Four brackets stiffen the corners between a vehicle's side walls and the level plate that carries its swivelling drive unit. Each stands beside a wheel opening, where the wall is weak. Datum: the plate's underside and the wall's inner face.

- The level plate is 6.35 thick. It has a slot for each bracket, 5.06 × 14.3 mm, centred 22 mm from the wall.
- At the middle of each front bracket, the wall's rounded edge lies 57.5 mm below the plate.
- The drive unit sweeps a 190 mm radius about its axis, which is 178.65 from the wall. The rear brackets stand 149 mm behind that axis, the front ones 168 ahead.
- When the unit is turned across, its 615 N pull acts sideways at the floor, 153.5 mm below the plate.
- 800 a year, all alike; indoor.

The side pull tries to fold the corner with 615 × 0.1535 = 94 N m, or 24 N m for each of four brackets. A 4.76 mm S235 plate, 43 mm wide where it meets the level plate, takes that at 16 MPa.

It reaches 56 mm down the wall, which at the middle of a front bracket is 1.5 mm short of the wall's rounded edge. The nearest corner of a rear bracket is 200 mm from the swivel axis, so the drive unit passes with about 10 mm to spare. As both pairs fit inside these limits, one shape serves all four places.

I keep it a plain rectangle, with its free lower corner rounded to 8 mm. A 14 mm tab, 6 mm high, enters the slot in the level plate and ends just under its top. The piece is laser cut, tumbled and welded along both edges.

CAD program (FreeCAD, mm):

```python
"""Gusset."""

import FreeCAD as App
import Part
from FreeCAD import Vector

STRIP = 4.76
TAB_W = 14
GUSSET_TAB = 22

plate = Part.makeBox(STRIP, 43, 56, Vector(-STRIP / 2, 0, -56))
corner = [e for e in plate.Edges
          if abs(e.CenterOfMass.y - 43) < 1e-4 and abs(e.CenterOfMass.z + 56) < 1e-4]
plate = plate.makeFillet(8, corner)

tab = Part.makeBox(STRIP, TAB_W, 6, Vector(-STRIP / 2, GUSSET_TAB - TAB_W / 2, 0))
gusset = plate.fuse(tab).removeSplitter()

result = gusset
Part.show(result)
```
